Find a way to hang the radio receiver under the top plate of a mini quadcopter.

The receiver is a bare module, 16 x 12 x 0.8 mm and 0.8 g. Its upper face is flat; chips and a side-push button take up 1.3 mm below it. Two aerials, 1.1 mm thick, leave the lower face at the long edges. They must turn upward and pass through slots in the plate, 10.4 mm either side of the module's centreline. From the plate's underside down to the parts of the next board there are at least 6.4 mm.

Landings reach 240 m/s², or 0.2 N on this module. It has no mounting holes, and it should be shielded from motor vibration.

A 0.8 g module without holes needs only self-adhesive foam, die-cut to a plain rectangle.

I make it 14 x 10 mm, 1 mm inside the module's outline on every side, so no sticky edge shows where the aerials pass. Its 140 mm² carry 0.2 N at about 1.4 kPa.

Thickness is a balance. Thin tape would hold as well, but the aerials would have to turn up sharply right under the plate. At 2 mm the module's lower face is 2.8 mm below the plate, which gives them room to bend. With the 1.3 mm parts the whole stack takes 4.1 of the 6.4 mm, so it stays clear of the board below. Corners are rounded to 1 mm.

CAD program (build123d, mm):

```python
"""Receiver pad."""

from build123d import *

RX_PAD_T = 2
RX_PAD_SIZE = (14, 10)
BOARD_R = 1
size = RX_PAD_SIZE
thickness = RX_PAD_T
web = None

with BuildPart() as foam:
    with BuildSketch():
        RectangleRounded(*size, BOARD_R)
        if web:
            RectangleRounded(size[0] - 2 * web, size[1] - 2 * web, BOARD_R, mode=Mode.SUBTRACT)
    extrude(amount=thickness)

result = foam.part
```
